This part hangs a 0.9 kg vacuum gripper, with a 0.5 kg carton, from a robot's hand; lifting at 1 g makes that about 28 N. Measured down from the flange face, an adapter disc 62.96 mm across and 10 mm thick is already bolted on, with four radial M4 threads at 5.5 mm, at -25° and every 90° from there. The gripper's frame is four steel posts with M4 threads on a 55 mm circle at 45°, whose ends lie at 16 mm. The gripper must come off from the side without touching the adapter's own bolts, and nothing may rub on the flange. Hands come near it. The volume is 800 a year.

A round cap over the adapter does both jobs: its skirt centres and holds, its floor carries the posts. All faces are concentric, so it is turned from 6061 bar, drilled and anodised.

The skirt is bored to 63 mm, 0.04 mm over the adapter, and is 72 mm outside. Its 4.5 mm wall takes countersunk M4 screws, whose cones go about 2.2 mm deep, so that only the heads' edges stand out of the round skirt, by 0.3 mm. It stops 0.5 mm short of the flange face, so the floor seats on the adapter first.

The floor is 6 mm thick, from 10 to 16 mm. The post screws enter from the adapter side in counterbores 4.2 mm deep, so their 4 mm heads lie below the seating face. That leaves 1.8 mm under each head, thin but enough for a load of 7 N a post. A 30 mm bore lightens the middle.

The part in CadQuery (millimetres):

```python
"""Gripper collar. z = 0 is the flange face, and +z points down from it, toward the gripper."""

import math
import cadquery as cq

METRIC = {2.5: (0.45, 2.9, 4.5, 2), 3: (0.5, 3.4, 5.5, 2.5), 4: (0.7, 4.5, 7, 3), 5: (0.8, 5.5, 8.5, 4), 6: (1, 6.6, 10, 5), 8: (1.25, 9, 13, 6), 10: (1.5, 11, 16, 8)}
LEAD_IN = 0.5
M4_SINK = (7.5, 4.2)


def polar(radius, angle):
    return radius * math.cos(math.radians(angle)), radius * math.sin(math.radians(angle))


ISO_D = 63
ADAPTER_THICK, COLLAR_D, COLLAR_END = 10, 72, 16
POST_CIRCLE = 55

COLLAR_ANGLES, COLLAR_SCREW_Z = (-25, 65, 155, 245), 5.5


def collar_planes():
    return [
        cq.Plane(origin=(*polar(COLLAR_D / 2, angle), COLLAR_SCREW_Z), xDir=(0, 0, 1), normal=(*polar(1, angle), 0))
        for angle in COLLAR_ANGLES
    ]


def gripper_collar_profile():
    return [
        (30 / 2, ADAPTER_THICK),
        (ISO_D / 2, ADAPTER_THICK),
        (ISO_D / 2, 0.5 + LEAD_IN),
        (ISO_D / 2 + LEAD_IN, 0.5),
        (COLLAR_D / 2 - 0.3, 0.5),
        (COLLAR_D / 2, 0.5 + 0.3),
        (COLLAR_D / 2, COLLAR_END - LEAD_IN),
        (COLLAR_D / 2 - LEAD_IN, COLLAR_END),
        (30 / 2, COLLAR_END),
    ]


collar = (
    cq.Workplane("XZ")
    .polyline(gripper_collar_profile())
    .close()
    .revolve(360, (0, 0), (0, 1))
)

post_plane = cq.Plane(origin=(0, 0, ADAPTER_THICK), xDir=(1, 0, 0), normal=(0, 0, -1))
collar = (
    collar.copyWorkplane(cq.Workplane(post_plane))
    .polarArray(POST_CIRCLE / 2, 45, 360, 4)
    .cboreHole(METRIC[4][1], M4_SINK[0], M4_SINK[1])
)

for plane in collar_planes():
    collar = (
        collar.copyWorkplane(cq.Workplane(plane))
        .pushPoints([(0, 0)])
        .cskHole(METRIC[4][1], 2 * 4.48, 90, depth=6)
    )

result = collar
```
